This is the turning face of a robot joint; a customer's link bolts to it. Heights run forward from its rear face, which sits on four posts.
- Posts: tapped M3, at radius 15, midway between the planet pins. Their screws go in from the front and may not stand out.
- Four 4 mm planet pins at radius 13.2, 90° apart, enter 5.2 mm.
- A 35 × 44 × 5 bearing runs round it at 0 to 5, preloaded with 100 N by the post screws; a 38 mm lip seal at 5 to 8.
- A 4 × 9 × 4 bearing with a 0.5 mm wave washer sits in its rear centre.
- Fixed parts reach 8.7, and a flat link must clear them.
- Link: 10 × 3 mm centre boss; four M4 and four 3 mm dowels alternate at radius 8.75, the first M4 22.5° from a pin. They enter up to 5 mm and may not open into the grease.
- 30 N m peak, 16 N m tilting, up to 100 °C.
- 600 a year.

The small bearing press fit settles the material. An aluminium journal would grow about 0.03 mm more than its steel bearing over 80 K and upset the preload. I turn the flange from 42CrMo4 bar and grind bearing seat and seal land in one holding, so that they run true to each other.

The journal is 35.005 mm. In front of it a 38 mm land, 4 mm long, carries the seal and puts the link's face at 9 mm, 0.3 mm proud of the fixed parts. A shallow groove round the boss lets the link seat flat.

At 30 N m each planet pin pushes with 30 / (4 × 0.0132) = 568 N, and each dowel takes 857 N. Pins are pressed into reamed holes from behind. The M4 threads and dowel holes are 5.5 mm deep, and even the M4 drillings leave 2.3 mm of steel behind them, so none opens into the grease. The post screws are countersunk into the face.

The part in build123d (millimetres):

```python
"""Output flange."""

import math
from build123d import *

PRESS = 0.02
LIGHT_PRESS = 0.005
SLIP = 0.02
EDGE, LEAD = 0.3, 0.5  # broken edge, lead-in
PITCH = {2.5: 0.45, 3: 0.5, 4: 0.7}  # metric coarse threads
RUN_OUT = 1.2  # drilled beyond a thread
REAM_STOCK, REAM_RUN_OUT = 0.15, 0.6  # a reamed hole is drilled this much smaller and deeper
OUTPUT_BEARING = (35, 44, 5)
PILOT_BEARING = (4, 9, 4)  # 684-ZZ
JOURNAL_D = OUTPUT_BEARING[0] + LIGHT_PRESS
WAVE_WASHER = (7, 8.8, 0.5)  # as fitted; 0.9 free
OUTPUT_PIN = (4, 15.8)  # DIN 5402 needle roller, true to 0.002: diameter, length
HEAD = {3: (6, 6.7, 2), 2.5: (4.7, 5.4, 1.5)}
CLEARANCE = {3: 3.4, 2.5: 2.9}
SCREW_D = 3
MOUNT_D = 4
MODULE = 0.6
SUN_TEETH, PLANET_TEETH, PLANETS = 23, 21, 4
ORBIT_R = MODULE * (SUN_TEETH + PLANET_TEETH) / 2
SEAL = (38, 44, 3)
SEAL_LAND = 4  # the seal stops on the front bearing's outer ring
FLANGE_T = OUTPUT_BEARING[2] + SEAL_LAND
BOSS_D, BOSS_H = 10, 3
BOSS_RELIEF_W, BOSS_RELIEF = 1, 0.3  # a groove round its root, so that the link seats flat
CENTRE_D, CENTRE_MOUTH, CENTRE_DEPTH = 1.6, 3.4, 2
OUTPUT_HOLE_R, OUTPUT_SCREWS, OUTPUT_HOLE_ANGLE, OUTPUT_MOUTH = 8.75, 4, 22.5, MOUNT_D + 2 * EDGE  # tapped and reamed holes take turns
LINK_DOWEL_D, LINK_DOWEL_ANGLE = 3, OUTPUT_HOLE_ANGLE + 180 / OUTPUT_SCREWS
OUTPUT_THREAD, LINK_DOWEL_DEPTH = 5.5, 5.5
POST_R, POST_ANGLE = 15, 45
PIN_DEPTH = 5.2
PILOT_DEPTH = PILOT_BEARING[2] + WAVE_WASHER[2]
FLANGE_OUT = [(JOURNAL_D, 0, LEAD), (JOURNAL_D, OUTPUT_BEARING[2]), (SEAL[0], OUTPUT_BEARING[2]), (SEAL[0], FLANGE_T, EDGE),
              (BOSS_D, FLANGE_T), (BOSS_D, FLANGE_T + BOSS_H, LEAD)]
FLANGE_IN = [(PILOT_BEARING[1] + SLIP, 0, EDGE), (PILOT_BEARING[1] + SLIP, PILOT_DEPTH), (0, PILOT_DEPTH), (0, FLANGE_T + BOSS_H)]


def chamfered(outside, inside):
    """The two contours as (diameter, z) points, each chamfer worked out into its two ends."""
    loop = [*outside, *reversed(inside)]
    points = []
    for k, (d, z, *chamfer) in enumerate(loop):
        ends = []
        for d1, z1, *_ in (loop[k - 1], loop[(k + 1) % len(loop)]) if chamfer else ():
            share = chamfer[0] / math.hypot((d1 - d) / 2, z1 - z)
            ends.append((d + (d1 - d) * share, z + (z1 - z) * share))
        points.append(ends or [(d, z)])
    return sum(points[:len(outside)], []), sum(points[len(outside):], [])[::-1]


def half_section(outside, inside):
    """The sketch that a turned piece is revolved from."""
    outer, inner = chamfered(outside, inside)
    with BuildSketch(Plane.XZ) as section:
        Polygon(*[(d / 2, z) for d, z in outer + inner[::-1]], align=None)
    return section.sketch


with BuildPart() as flange:
    revolve(half_section(FLANGE_OUT, FLANGE_IN), Axis.Z)
    with Locations((0, 0, FLANGE_T + BOSS_H)):
        CounterSinkHole(CENTRE_D / 2, CENTRE_MOUTH / 2, CENTRE_DEPTH, 90)
    with Locations((0, 0, FLANGE_T)):
        with PolarLocations(OUTPUT_HOLE_R, OUTPUT_SCREWS, OUTPUT_HOLE_ANGLE):  # the link's four ISO 4762 M4 on a 17.5 mm circle
            CounterSinkHole(MOUNT_D / 2, OUTPUT_MOUTH / 2, OUTPUT_THREAD, 90)
            Hole((MOUNT_D - PITCH[MOUNT_D]) / 2, OUTPUT_THREAD + RUN_OUT)
        with PolarLocations(OUTPUT_HOLE_R, OUTPUT_SCREWS, LINK_DOWEL_ANGLE):  # H7 for its four ISO 8734 dowels, which carry the torque
            CounterSinkHole(LINK_DOWEL_D / 2, OUTPUT_MOUTH / 2, LINK_DOWEL_DEPTH, 90)
            Hole((LINK_DOWEL_D - REAM_STOCK) / 2, LINK_DOWEL_DEPTH + REAM_RUN_OUT)
        with PolarLocations(POST_R, PLANETS, POST_ANGLE):
            CounterSinkHole(CLEARANCE[SCREW_D] / 2, HEAD[SCREW_D][1] / 2, FLANGE_T, 90)
    with Locations(Rot(180, 0, 0)), PolarLocations(ORBIT_R, PLANETS):
        CounterSinkHole((OUTPUT_PIN[0] - PRESS) / 2, OUTPUT_PIN[0] / 2 + EDGE, PIN_DEPTH, 90)
        Hole((OUTPUT_PIN[0] - REAM_STOCK) / 2, PIN_DEPTH + REAM_RUN_OUT)
    with BuildSketch(Plane.XY.offset(FLANGE_T)):
        Circle(BOSS_D / 2 + BOSS_RELIEF_W)
        Circle(BOSS_D / 2, mode=Mode.SUBTRACT)
    extrude(amount=-BOSS_RELIEF, mode=Mode.SUBTRACT)

result = flange.part
```
